Where a level rail of 20 x 20 mm slotted profile meets an upright of the same profile, turned 45 degrees to it, a bracket must tie the two. Take as datum the point where the middle line of the rail's upper face meets the upright. An M5 slot nut waits in the rail 28.5 mm from the datum; another waits in the upright, 21 mm up and 4.1 mm sideways along its face, toward the outside of the frame. Panels cover the outside, so the bracket must keep to the inner side. The joint may be pulled along the rail with up to 480 N. This hand of joint occurs ten times in the one rover built a year.

Two screw faces at right angles, one of them also turned by 45 degrees, suit a folded sheet. I use 2.5 mm 5052, which bends on a radius of one thickness without cracking.

The foot lies on the rail and the wing on the upright. A web joins them just beyond the rail's inner edge, so the outside stays free for the panel. The web is bent 90 degrees to the foot and 45 degrees to the wing. Its sloping edge keeps depth near the corner, where the joint tries to open.

Each flange has one 5.5 mm hole. Along the rail's slot only friction holds: 480 N at a coefficient of 0.2 needs 2.4 kN of clamp, about 2.4 N m on the screw.

CAD program (CadQuery, mm):

```python
"""Right gusset."""

import math
import cadquery as cq

PROFILE = 20
M5_CLEAR = 5.5
GUSSET_T, GUSSET_BACK, GUSSET_TIP, GUSSET_CORNER = 2.5, 13, 9, 9  # bent on a radius of one thickness
GUSSET_FOOT, GUSSET_WING, GUSSET_REACH = (17, 40), (8, 34), 29.5  # along the rail, up the upright and across it


def polar(radius, angle):
    return radius * math.cos(math.radians(angle)), radius * math.sin(math.radians(angle))


GUSSET_SLOT = PROFILE / 2 * (1 - math.cos(math.radians(45)))  # the upright's slot, off the rail's middle
GUSSET_SCREW, GUSSET_UP = sum(GUSSET_FOOT) / 2, sum(GUSSET_WING) / 2
GUSSET_SETBACK = 2 * GUSSET_T * math.tan(math.radians(45 / 2))

t, (x0, x1), (z0, z1), bend_x = GUSSET_T, GUSSET_FOOT, GUSSET_WING, GUSSET_BACK + GUSSET_SETBACK
bend_y = 2 * t - GUSSET_BACK

web = (
    cq.Workplane("XZ", origin=(0, -GUSSET_BACK, 0))
    .polyline([
        (x0, 2 * t), (x1, 2 * t), (x1, 2 * t + GUSSET_CORNER),
        (bend_x + GUSSET_CORNER, z1), (bend_x, z1), (bend_x, z0), (x0, z0),
    ])
    .close()
    .extrude(-t)
)

foot = (
    cq.Workplane("YZ", origin=(x0, bend_y, 2 * t))
    .moveTo(-2 * t, 0)
    .threePointArc(polar(2 * t, -135), (0, -2 * t))
    .lineTo(GUSSET_TIP - bend_y, -2 * t)
    .lineTo(GUSSET_TIP - bend_y, -t)
    .lineTo(0, -t)
    .threePointArc(polar(t, -135), (-t, 0))
    .close()
    .extrude(x1 - x0)
)

wing = (
    cq.Workplane("XY", origin=(bend_x, bend_y, z0))
    .moveTo(0, -2 * t)
    .threePointArc(polar(2 * t, -112.5), polar(2 * t, -135))
    .line(*polar(GUSSET_REACH - GUSSET_SETBACK, 135))
    .line(*polar(t, 45))
    .lineTo(*polar(t, -135))
    .threePointArc(polar(t, -112.5), (0, -t))
    .close()
    .extrude(z1 - z0)
)

foot_hole = (
    cq.Workplane("XY", origin=(GUSSET_SCREW, 0, 0))
    .circle(M5_CLEAR / 2)
    .extrude(t + 1, both=True)
)
wing_hole = (
    cq.Workplane(cq.Plane(origin=(-GUSSET_SLOT, GUSSET_SLOT, GUSSET_UP), xDir=(0, 0, 1), normal=(1, 1, 0)))
    .circle(M5_CLEAR / 2)
    .extrude(t + 1, both=True)
)

result = web.union(foot).union(wing).cut(foot_hole).cut(wing_hole)
```
